We need the middle sleeve of a small coaxial device, 20,000 a year. It joins two end bodies and carries the label.

Take the male body's flange face as datum. The female body's flange face is 18.0 mm away. Both flanges are 20.3 mm in diameter, and each body has an M18 x 1 outside thread reaching 8 mm in from its flange. The male flange must seat on your part. The female flange must stay 0.2 mm clear, because the bodies clamp a cartridge between them.

Tightening to 5 N m puts 1.4 kN of tension through the sleeve. A pull on the cable adds up to 3.1 N m of bending. The label is 12.7 mm wide, 27 mm long and 0.1 mm thick; its edges should not stand proud of the flanges. Indoor use, sometimes outdoors. Keep within 23 mm across.

The length follows from the gap: 18.0 less 0.2 is 17.8 mm. With both ends faced square, the male flange seats fully and the female one stays open.

I make the outside 20.0 mm. With the label on it is 20.2 mm, just under the 20.3 mm flanges, so the label's edges are shielded. That leaves 1.0 mm of wall outside the M18 thread. The section there is 59.7 mm², so 1.4 kN gives 23 MPa, and 3.1 N m of bending adds about 12. Free-cutting brass carries that easily.

It is turned from brass tube, which avoids drilling out a 17 mm core, and threaded right through so that one thread serves both bodies. The outer edges get a 0.1 mm chamfer. Satin nickel protects the brass and gives the label an even surface.

The model, in FreeCAD:

```python
"""Barrel."""

import FreeCAD as App
import Part
from FreeCAD import Vector

SMALL_EDGE = 0.1
BARREL_D, SPAN = 20.0, 18.0  # SPAN lies between the two flanges
SEAM = 0.2  # stays open at the female flange, so that the bodies clamp the cartridge and close the ground path
BARREL_L = SPAN - SEAM
SPIGOT_THREAD = 18.0

barrel = Part.makeCylinder(BARREL_D / 2, BARREL_L)
rims = [e for e in barrel.Edges if isinstance(e.Curve, Part.Circle)]
barrel = barrel.makeChamfer(SMALL_EDGE, rims)
barrel = barrel.cut(Part.makeCylinder(SPIGOT_THREAD / 2, BARREL_L + 2, Vector(0, 0, -1)))

result = barrel
Part.show(result)
```
